A sensor board must stand at a set height above a motor's rear cover. This part spaces it. Take z = 0 on the cover and polar positions about the shaft's axis, with 90° at the top.

- Cover: a 47 mm recess, 3 mm deep, surrounds the part.
- Board: 44 mm across, its underside at z = 5.1 within 0.1, since the sensor's air gap depends on it.
- Three M2 screws pass through board and part at radius 19, at 20°, 160° and 270°.
- Two 2.5 mm pins in the cover centre the board at radius 19, at 190° and 350°. The part must not disturb them.
- A magnet 15 mm across its holder turns in the middle, and a chip hangs under the board there.
- An earth screw and its tag fill the area more than 14 mm above the axis, up to z = 3.1.
- 100 °C, electrically insulating; 20,000 a year.

Height is the one size that counts, so I want a short, stiff moulding with its two faces directly opposite. PBT-GF30 holds 5.1 ± 0.1 mm at 100 °C and insulates.

The shape is an open ring, 46.6 mm outside with a wall of about 2 mm. It is cut away from 12 mm above the axis, which frees the earth tag and lets cores pass. The middle stays empty for magnet and chip. Five bosses, 5.4 mm across, join the ring where screws and pins stand, so the board is backed right under each screw.

The pins locate the board, not this part. It therefore has 0.36 mm of play in the recess, and the same round the pins in 2.86 mm holes. If it fitted tightly it could fight them. A flat at the bottom takes the gate, so the scar stays clear of the recess. All walls have 1° of draft from the foot.

The part in FreeCAD (millimetres):

```python
"""Encoder carrier."""

import math
import FreeCAD as App
import Part
from FreeCAD import Vector

CAP_AT = 77.5
M2_FREE = 2.4
DRAFT = 1
SHAFT_END = 75
CARRIER_D, CARRIER_BORE, CARRIER_BOSS_D, CARRIER_PLAY, CARRIER_FLAT, CARRIER_END = 47, 42.6, 5.4, 0.36, 22.7, 12
ENCODER_SCREW_R = 19
ENCODER_SCREW_ANGLES = (20, 160, 270)
DOWEL_D = 2.5
DOWEL_ANGLES = (350, 190)
HOLDER_H = 5
SENSOR_GAP = 1.5
SENSOR_H = 1.1
ENCODER_AT = SHAFT_END + HOLDER_H + SENSOR_GAP + SENSOR_H
ORIGIN, UP = Vector(0, 0, 0), Vector(0, 0, 1)


def slope(degrees):
    return math.tan(math.radians(degrees))


def polar(r, degrees):
    return r * math.cos(math.radians(degrees)), r * math.sin(math.radians(degrees))


def prism(x, length, *points):
    """The solid from x along +x over length, from the (y, z) corners of its section."""
    corners = [Vector(x, y, z) for y, z in points]
    return Part.Face(Part.makePolygon(corners + corners[:1])).extrude(Vector(length, 0, 0))


outer, bore, high, lean = (CARRIER_D - CARRIER_PLAY) / 2, CARRIER_BORE / 2, ENCODER_AT - CAP_AT, slope(DRAFT)
reach = (CARRIER_BORE + 2) / 2 - ENCODER_SCREW_R

carrier = Part.makeCone(outer, outer - lean * high, high).cut(Part.makeCone(bore, bore + lean * high, high))
carrier.rotate(ORIGIN, UP, 90)  # the seams of the cones go into the open top
for y, side in ((CARRIER_END, 1), (-CARRIER_FLAT, -1)):  # open at the top for the cores and the earth tag; the flat keeps the gate's scar off the register
    far = y + side * CARRIER_D
    carrier = carrier.cut(prism(-CARRIER_D / 2, CARRIER_D, (y, 0), (far, 0), (far, high), (y - side * lean * high, high)))

# a boss is a half cone with a drafted root that ends inside the ring
low_r, top_r = CARRIER_BOSS_D / 2, CARRIER_BOSS_D / 2 - lean * high
centre = Vector(ENCODER_SCREW_R, 0, 0)
tip = Part.makeCone(low_r, top_r, high, centre, UP, 180)
tip.rotate(centre, UP, 90)
root = prism(ENCODER_SCREW_R, reach, (-low_r, 0), (low_r, 0), (top_r, high), (-top_r, high))
boss = tip.fuse(root).removeSplitter()
bosses = [boss.rotated(ORIGIN, UP, angle) for angle in (*ENCODER_SCREW_ANGLES, *DOWEL_ANGLES)]
carrier = carrier.multiFuse(bosses).removeSplitter()

for angles, hole in ((ENCODER_SCREW_ANGLES, M2_FREE / 2), (DOWEL_ANGLES, (DOWEL_D + CARRIER_PLAY) / 2)):
    for angle in angles:
        carrier = carrier.cut(Part.makeCone(hole, hole + lean * high, high, Vector(*polar(ENCODER_SCREW_R, angle), 0)))

result = carrier
Part.show(result)
```
